Ward staff push a hospital robot aside by a handle at its back. Datum: the rear face of an upright frame plate, on the robot's centre line, 829 mm above the floor.

- The plate has an M6 thread 95 mm to each side of the datum.
- A plastic shell stands behind the plate and must carry no load. Its outer face is 31 mm behind the plate at the centre and 15 mm at the threads, and it has a 20 mm hole on each thread's axis. It is held by M5 screws in 8 mm holes, so it may sit up to 1.5 mm off its place.
- The grip takes a forward push of 150 N at its middle.
- Fingers need at least 30 mm between grip and shell.
- A 24 mm push button sits in the shell, 56 mm right of centre and 21 mm above the datum. The thumb of a hand on the grip must reach it.
- Nothing may stand more than 104 mm behind the plate.
- It is wiped daily with dilute peroxide.
- 200 are needed a year.

The push has to reach the frame without touching the shell. So two 14 mm spigots pass through the 20 mm holes and bear on the plate, and the body stands 3 mm off the shell, the same room as the spigots have in their holes. With a gap of only 0.4 mm, a shell that sits 1.5 mm further back meets the body 1.1 mm before the spigots reach the plate, and then takes the push; 3 mm leaves 1.5 mm for the shell's own scatter. M6 screws run through the spigots, their heads sunk in 12.6 mm bores from behind.

The handle is a U, 218 mm wide, with its grip 34 mm behind the shell's middle. The arms stand outside the button, which stays open to the thumb. The back ends 86.5 mm behind the plate.

At 200 a year a curved, hollow shape like this doesn't repay a mould, so it is sintered from PA12, sanded and painted for wiping. It is hollow from below with 2.5 mm walls, which thin to 1.5 mm along the rounded top edges. Over the 166 mm between the arms, 150 N gives 150 x 166 / 4 = 6.2 N m, about 5 MPa in the 22 mm deep grip. The arms deepen toward the shell.

The part in OpenSCAD (millimetres):

```openscad
// Handle. Its spigots pass through the shell and bear on the frame plate, so that a push goes into the frame.
//
// The origin is on the floor at the robot's upright axis; y points to the back, z up, and x to the left as seen from behind.
// The brief's datum lies at (0, 137.5, 829).

$fn = 96;
eps = 0.01;

CORNER = 50;  // centres of the corner arcs; the flank arcs' centres lie this far behind the axis
FLANK = 135;
STEP = norm([CORNER + FLANK, CORNER]);  // flank radius less corner radius
PROFILE = [[188, 349], [165.5, 900]];  // size and height, where the handle sits
HANDLE_W = 218;
HANDLE_Y = 224;
HANDLE_Z = 850;
HANDLE_BAR = [22, 28];
HANDLE_ARM = 26;
HANDLE_ROOT = 780;
HANDLE_EDGE = 5;  // fillet round the top
EDGE_STEPS = 16;
HANDLE_X = 95;
HANDLE_SCREW_Z = 829;
HANDLE_SPIGOT = 14;
HANDLE_SEAT = 173;
HANDLE_GAP = 3;  // between body and shell, which may sit 1.5 mm off its place
SHEET = 4;
TAB_Y = 135.5;
CLEAR_M6 = 6.6;


// A round along z.
module pin(d, z0, z1)
    translate([0, 0, z0]) cylinder(d = d, h = z1 - z0);

module slab(width, depth, z0, z1)
    translate([-width / 2, -depth / 2, z0]) cube([width, depth, z1 - z0]);

module rounded(size, r, at = [0, 0])
    translate(at) hull()
        for (x = [-1, 1], y = [-1, 1])
            translate([x * (size[0] / 2 - r), y * (size[1] / 2 - r)]) circle(r);

// The solid inside a corner of the skin, or inside a face so far under it:
// the profile turned about the corner arc's centre, here the z axis.
module skin_corner(inset = 0) {
    foot = PROFILE[0];
    top = PROFILE[1];
    lean = atan2(foot[0] - top[0], top[1] - foot[1]);
    shift = FLANK - STEP - inset / cos(lean);
    translate([0, 0, foot[1]])
        cylinder(r1 = foot[0] + shift, r2 = top[0] + shift, h = top[1] - foot[1], $fn = 360);
}

// The handle's outer outline, and the opening between its arms.
module outline(inset = 0)
    rounded([HANDLE_W - 2 * inset, 200 - 2 * inset], 32 - inset, [0, HANDLE_Y - 100]);

module opening(inset = 0)
    rounded([HANDLE_W - 2 * (HANDLE_ARM - inset), 200 + 2 * inset], 14 + inset,
            [0, HANDLE_Y - HANDLE_BAR[0] - 100]);

// Inset and height at each step up the top fillet.
function edge_inset(i) = HANDLE_EDGE * (1 - cos(90 * i / EDGE_STEPS));
function edge_z(i) = HANDLE_Z - HANDLE_EDGE + HANDLE_EDGE * sin(90 * i / EDGE_STEPS);

// The full-height bow with its top edges filleted.
module filleted_bow(z0) {
    difference() {
        hull() {
            translate([0, 0, z0]) linear_extrude(eps) outline();
            for (i = [0 : EDGE_STEPS])
                translate([0, 0, edge_z(i) - eps]) linear_extrude(eps) outline(edge_inset(i));
        }
        translate([0, 0, z0 - 1]) linear_extrude(HANDLE_Z - z0 + 2) opening();
        for (i = [0 : EDGE_STEPS - 1])
            hull()
                for (k = [i, i + 1])
                    translate([0, 0, edge_z(k)]) linear_extrude(eps) opening(edge_inset(k));
    }
}

// The handle's solid, or with an inset the hollow in its underside.
module handle_body(inset = 0) {
    z0 = HANDLE_ROOT - 20;
    side = [[140, HANDLE_ROOT - 4],
            [HANDLE_Y - HANDLE_BAR[0] + 2, HANDLE_Z - HANDLE_BAR[1] - 3],
            [HANDLE_Y + 5, HANDLE_Z - HANDLE_BAR[1] + 2]];
    difference() {
        intersection() {
            if (inset == 0)
                filleted_bow(z0);
            else
                translate([0, 0, z0]) linear_extrude(HANDLE_Z - inset - z0)
                    difference() {
                        outline(inset);
                        opening(inset);
                    }
            rotate([90, 0, 90]) linear_extrude(2 * HANDLE_W, center = true)
                polygon(concat([for (p = side) [p[0], p[1] - inset]],
                               [[HANDLE_Y + 5, HANDLE_Z + 5], [140, HANDLE_Z + 5]]));
        }
        for (s = [-1, 1])  // the arms meet the skin only at its two back corners
            translate([s * CORNER, CORNER, 0]) skin_corner(-HANDLE_GAP - inset);
    }
}

// At each screw, with z to the back and y upward.
module at_screws()
    for (x = [-HANDLE_X, HANDLE_X])
        translate([x, 0, HANDLE_SCREW_Z]) rotate([90, 0, 180]) children();

module handle() {
    difference() {
        union() {
            difference() {
                handle_body();
                handle_body(2.5);
            }
            at_screws() {
                pin(HANDLE_SPIGOT, TAB_Y + SHEET / 2, HANDLE_SEAT);
                slab(HANDLE_ARM - 3 + 2 * eps, 4, HANDLE_SEAT - 12, HANDLE_SEAT);
            }
        }
        at_screws() {
            pin(CLEAR_M6, TAB_Y, HANDLE_SEAT + 2 * eps);
            pin(12.6, HANDLE_SEAT + eps, HANDLE_Y + eps);
        }
    }
}

handle();
```
